- The ring gear of a lapping machine turns and also sinks to free the work. This pinion drives it and must stay in mesh at every height.
- Datum: lower face of the ring's wheel when fully sunk.
- Wheel: 112 teeth, module 3, 20°, 30 mm wide. It rises by 31 mm, so its teeth sweep 0 to 61 mm. Centres: 240 mm.
- Speeds: pinion 71 rpm, ring 30.
- Shaft: upright, 35 mm, with a key 10 mm wide and 50 mm long that stands 3 mm out. Its shoulder lies at -2 mm; a lock nut closes down from above.
- Room: a basin's floor begins at 80 mm.
- Load: 480 N m at the ring, or 206 N m on this shaft.
- Surroundings: clean and dry, with grease brushed onto the teeth.
- Quantity: 60 a year.

A wheel that moves 31 mm along its axis needs either a long wheel or a long pinion. The pinion is the smaller of the two, so I make that long: 30 + 31 mm, and 2 mm more at each end, 65 mm in all. Straight teeth let the wheel slide along them without being turned.

A wheel of 112 teeth and centres of 240 mm leave 48 teeth of module 3, on a pitch circle of 144 mm.

Only 30 mm of the length carries at a time. The tooth force is 206 / 0.072 = 2,860 N, and bends a tooth with about 2,860 / (30 × 3 × 0.4) = 80 MPa. That is easy for 42CrMo4. Nitriding is there for the sliding, which would wear soft flanks.

A plain keyed bore runs right through. The key's sides see 206,000 / 17.5 / (3 × 40) = 98 MPa. The blank is turned and broached, the teeth are hobbed on the bore, and the bore is ground after nitriding.

CAD program (CadQuery, mm):

```python
"""Ring pinion. Wide enough to stay in mesh over the ring's whole lift. Its lower end is z = 0, which lies at -2 mm from the brief's datum."""

import math
import cadquery as cq

GROOVE_DEEP = 5
RING_DROP = 25
RING_OVERRUN = 1
RING_STROKE = RING_DROP + GROOVE_DEEP + RING_OVERRUN  # from stop to stop: the drop that frees the work, the lapping plate's wear down to the floor of its grooves, and a little over
MODULE = 3
FACE = 30
RING_PINION = 48
PINION_LAP = 2
BACKLASH, ROOT_ROUND = 0.07, 0.1  # shares of the module: each tooth is thinned by one, and its root is rounded as high as the other
RING_PINION_BORE = 35
KEYS = {11: (4, 4, 2.5), 16: (5, 5, 3), 18: (6, 6, 3.5), 24: (8, 7, 4), 28: (8, 7, 4), 35: (10, 8, 5), 40: (12, 8, 5), 42: (12, 8, 5), 58: (12, 8, 5), 95: (20, 12, 7.5)}  # DIN 6885, but smaller for 58 and 95
KEYWAY_PLAY = 0.3  # over the key's back


def polar(r, angle):
    return r * math.cos(math.radians(angle)), r * math.sin(math.radians(angle))


def teeth(module, count):
    """Involute teeth of 20 degrees with rounded roots and one tooth on +x."""
    pressure, pitch, rounding = math.radians(20), module * count / 2, ROOT_ROUND * module
    base, backlash = pitch * math.cos(pressure), module * BACKLASH
    inner, outer = pitch - module * 1.25, pitch + module
    flank = (inner + rounding, pitch, outer)

    def half(r):
        roll = math.acos(min(1, base / r))
        return math.degrees((math.pi * module / 2 - backlash) / (2 * pitch) + math.tan(pressure) - pressure - math.tan(roll) + roll)

    step = 360 / count
    outline = cq.Workplane("XY").moveTo(*polar(flank[0], -half(flank[0])))
    for k in range(count):
        rise, fall, following = ([polar(r, n * step + side * half(r)) for r in flank] for n, side in ((k, -1), (k, 1), (k + 1, -1)))
        outline = (
            outline.threePointArc(rise[1], rise[2])
            .threePointArc(polar(outer, k * step), fall[2])
            .threePointArc(fall[1], fall[0])
            .threePointArc(polar(inner, (k + 0.5) * step), following[0])
        )
    return outline.close()


def keyway_reach(bore):
    _, high, sunk = KEYS[bore]
    return bore / 2 + high - sunk + KEYWAY_PLAY


def plain_bore(d, z0, z1):
    return (
        cq.Workplane("XZ")
        .polyline([(0, z0), (d / 2 + 1, z0), (d / 2, z0 + 1), (d / 2, z1 - 1), (d / 2 + 1, z1), (0, z1)])
        .close()
        .revolve(360, (0, 0), (0, 1))
    )


def keyway(bore, z0, z1):
    return (
        cq.Workplane("XY", origin=(0, 0, z0))
        .box(keyway_reach(bore), KEYS[bore][0], z1 - z0, centered=(False, True, False))
    )


def pinion(module, count, face, bore):
    """Teeth on a keyed bore."""
    height = face + 2 * PINION_LAP
    return (
        teeth(module, count)
        .extrude(height)
        .cut(plain_bore(bore, 0, height))
        .cut(keyway(bore, 0, height))
    )


result = pinion(MODULE, RING_PINION, FACE + RING_STROKE, RING_PINION_BORE)
```
